- The fixed middle of an adjustable trailer axle. A 40 mm square arm slides in from each end and carries a wheel.
- Datum: middle of the axle.
- Two hangers hold it, 233.5 mm each side, in seats for a 50 mm square section.
- An upright M12 bolt, 200 mm each side, fixes each arm. Its 24 mm washer must press on the arm itself, so that the arm is clamped without play.
- Wheel centres stand at 480 mm for the road, 360 mm for gates. In the narrow setting the tyres come in to 289 mm.
- Worst wheel load: 4 kN upward each, on a bump at the wide setting.
- Road salt and wet cement.
- 1,200 a year.

The arms need a square socket that also takes bending, and the seats fix the outside at 50 mm. A 4.5 mm wall leaves a 41 mm bore, 1 mm over the arm.

That play must go when the bolt is tightened. Each bolt drops through a 13 mm hole in the top wall. Below it, a 25 mm window in the bottom wall lets washer and nut reach the arm and pull it up against the top.

The windows are the weak section. Between the hangers the moment is 4,000 × 246.5 = 986 Nm. With both holes taken out, and ignoring the arm inside, that gives about 163 MPa, so I choose S355.

The length is 560 mm: 44 mm beyond each hanger to support the arms, and 9 mm short of the tyres when narrow. It is sawn, drilled, welded into the frame and powder coated.

CAD program (CadQuery, mm):

```python
"""Axle tube. It runs along z from one end, so the middle of the axle is at z = 280; +y points down."""

import cadquery as cq

CLOSE_12 = 13
AXLE_W, AXLE_L, AXLE_WALL = 50, 560, 4.5
AXLE_BOLT_Y = 200
AXLE_HOLES = [AXLE_L / 2 + s * AXLE_BOLT_Y for s in (-1, 1)]
AXLE_WINDOW = 25  # through this, washer and nut clamp the arm up against the tube


def rounded_bar(w, h, r, length):
    return cq.Workplane("XY").rect(w, h).extrude(length).edges("|Z").fillet(r)


def box_tube(w, h, wall, length):
    bore = rounded_bar(w - 2 * wall, h - 2 * wall, wall, length)
    return rounded_bar(w, h, 2 * wall, length).cut(bore)


hole_points = [(0, z) for z in AXLE_HOLES]

cross_holes = (
    cq.Workplane("XZ")
    .pushPoints(hole_points)
    .circle(CLOSE_12 / 2)
    .extrude(AXLE_W, both=True)
)
windows = (
    cq.Workplane("XZ", origin=(0, AXLE_W / 2, 0))
    .pushPoints(hole_points)
    .circle(AXLE_WINDOW / 2)
    .extrude(AXLE_WALL)
)

result = box_tube(AXLE_W, AXLE_W, AXLE_WALL, AXLE_L).cut(cross_holes).cut(windows)
```
